Ceiling cameras track our quadcopter by reflective balls. I need the ball that goes on a side rod, without its reflective covering.

The rod is a carbon tube 5 mm in diameter. It passes right through the ball's centre and out on both sides, and the ball is slid along it to a chosen place and then fixed for good. A self-adhesive reflective film, 0.2 mm thick, is laid over the surface in two halves. With the film on, the ball must be 30 mm across and round all over, because the cameras compute its centre from its outline.

The ball hangs far out on the vehicle, so every gram counts. It sees propeller wash and careful handling, indoors. Twenty are needed a year.

Film on both sides takes 0.4 mm, so the bare ball is 29.6 mm across. A solid nylon ball would weigh about 13 g. A shell with a 1 mm wall weighs under 3 g and is still stiff enough to press film onto.

I print it in one piece from PA12 powder. Two moulded halves would put a seam under the film and need tools for only twenty balls. A closed shell would trap its powder, but here the two rod holes let it out.

The holes are 5.3 mm, which leaves room for glue and lets the ball slide along the rod. A 1 mm wall alone would give the glue little to hold. Inside each pole, a short collar with a 1 mm wall lengthens the bore to about 4 mm. The two collars also keep the ball square to the rod.

The part in build123d (millimetres):

```python
"""Side marker."""

from build123d import *

MARKER_D, MARKER_WALL = 30, 1
FILM_T = 0.2
BALL_D = MARKER_D - 2 * FILM_T
SIDE_ROD_D = 5
ROD_PLAY = 0.3
rod_d = SIDE_ROD_D

with BuildPart() as marker:
    with BuildSketch(Plane.XZ):
        Circle(BALL_D / 2)
        Circle(BALL_D / 2 - MARKER_WALL, mode=Mode.SUBTRACT)
        with GridLocations(0, BALL_D - 5, 1, 2):  # a glue collar inside each pole
            Rectangle(rod_d + ROD_PLAY + 2 * MARKER_WALL, 3.6)
        with Locations(((rod_d + ROD_PLAY) / 2, 0)):
            Rectangle(MARKER_D, MARKER_D + 2, align=(Align.MIN, Align.CENTER), mode=Mode.INTERSECT)
    revolve(axis=Axis.Z)

result = marker.part
```
